- Job: the washable skin of the back pad in a walking exoskeleton, between the foam and the wearer's harness.
- Foam underneath: 19 mm thick, on a flat metal back frame. It is 204 mm wide and 502.5 mm high; above 400 mm from its lower edge it narrows to 188 mm at the top.
- Notches right through the foam, for the clamps that hold the webbing to the frame: both lower corners, 26 mm in and 49.5 mm up; each side, 26 mm in, from 124 to 174 mm above the lower edge; each side again from 474.5 to 494.5 mm, in to 43 mm from the middle. The clamps' screw heads stand 8.8 mm off the frame.
- Two plies of webbing, 4.1 mm together, leave the pad's edge flat against the frame at several places. They must pass freely.
- Soft padding strips are bonded to the front face, up to 100 mm each side of the middle.
- The skin is bonded to the foam. Hook-and-loop tape holds the foam to the frame, so that both come off together for washing.
- Load: the wearer's back leans and rubs on it. It carries no strap force.
- Environment: indoors, sweat, disinfectant wipes.
- Quantity: 100 a year.

The skin has to follow the foam closely without trapping the webbing behind it. I use 1 mm cloth, stretched over a form of the pad's shape and trimmed, so the front face has no seam to press on the wearer's back.

The inside matches the foam's outline without its notches, which makes the outside 206 mm wide. The cloth bridges the notches, 10 mm in front of the clamps' screws; it has no foam behind it there and can be pushed in, most easily at the lower corners. The sides are 15.4 mm deep over foam 19 mm thick. With the cloth's own 1 mm in front, they end 4.6 mm short of the frame. The two plies of webbing need 4.1 mm, so 0.5 mm is left over.

The front edge is rounded to 6 mm outside and 5 mm inside. The foam's square edge gives way there, and the wearer feels no ridge. The front stays flat to 97 mm from the middle, so the strips are bonded over all but their outer 3 mm.

The part in OpenSCAD (millimetres):

```openscad
// Pad cover. Cloth that is stretched over a cushion; form gives the cushion, so much smaller all round.
//
// x runs across from the middle; y runs up from the hip axis, with the foam's lower edge at 59.5 and the cover's at 58.5;
// z runs toward the wearer from the cover's open rear edge, which lies 4.6 in front of the frame.

$fn = 96;

STRAP_T = 2;
FRAME_Z = [26, 566];
PAD_T = 20;
PAD_Y = 103;
CLOTH_T = 1;
SEAM = 0.1;
PLY = STRAP_T + SEAM;
PAD_GAP = STRAP_T + PLY + 0.5;
SEAT_Z = [-72, 58];
PAD_LOW = SEAT_Z[1] + 0.5;
PAD_TOP = FRAME_Z[1] - 3;
EDGE_STEPS = 16;
eps = 0.01;

function heading(a, b) = atan2(b[1] - a[1], b[0] - a[0]);

// Corners (x, y, radius), counter-clockwise.
function back_pad_flat(inset) =
    let (side = [
        [PAD_Y - inset, PAD_LOW + inset, 12 - inset],
        [PAD_Y - inset, 460, 200],
        [PAD_Y - 8 - inset, PAD_TOP - inset, 14 - inset]
    ])
    concat(side, [for (i = [2:-1:0]) [-side[i][0], side[i][1], side[i][2]]]);

// Section through the rim of a corner of radius r, rounded at the top.
module rim(r, t, edge, low) {
    polygon(concat(
        [[r - edge, low], [r, low]],
        [for (i = [0:EDGE_STEPS])
            let (a = 90 * i / EDGE_STEPS)
            [r - edge + edge * cos(a), t - edge + edge * sin(a)]]
    ));
}

// A convex slab with rounded corners and a rounded top edge.
module cushion(flat, t, edge, low = 0) {
    n = len(flat);
    hull()
        for (k = [0:n - 1]) {
            p = flat[k];
            r = p[2];
            way = heading(flat[(k + n - 1) % n], p);
            onward = heading(p, flat[(k + 1) % n]);
            turn = (onward - way + 360) % 360;
            back = r * tan(turn / 2);
            translate([
                p[0] - back * cos(way) - r * sin(way),
                p[1] - back * sin(way) + r * cos(way),
                0
            ])
                rotate([0, 0, way - 90])
                    rotate_extrude(angle = turn, $fn = r > 50 ? 360 : 96)
                        rim(r, t, edge, low);
        }
}

module back_pad_form(inset, low = 0) {
    cushion(back_pad_flat(inset), PAD_T - PAD_GAP - inset, 6 - inset, low);
}

difference() {
    back_pad_form(0);
    back_pad_form(CLOTH_T, low = -eps);
}
```
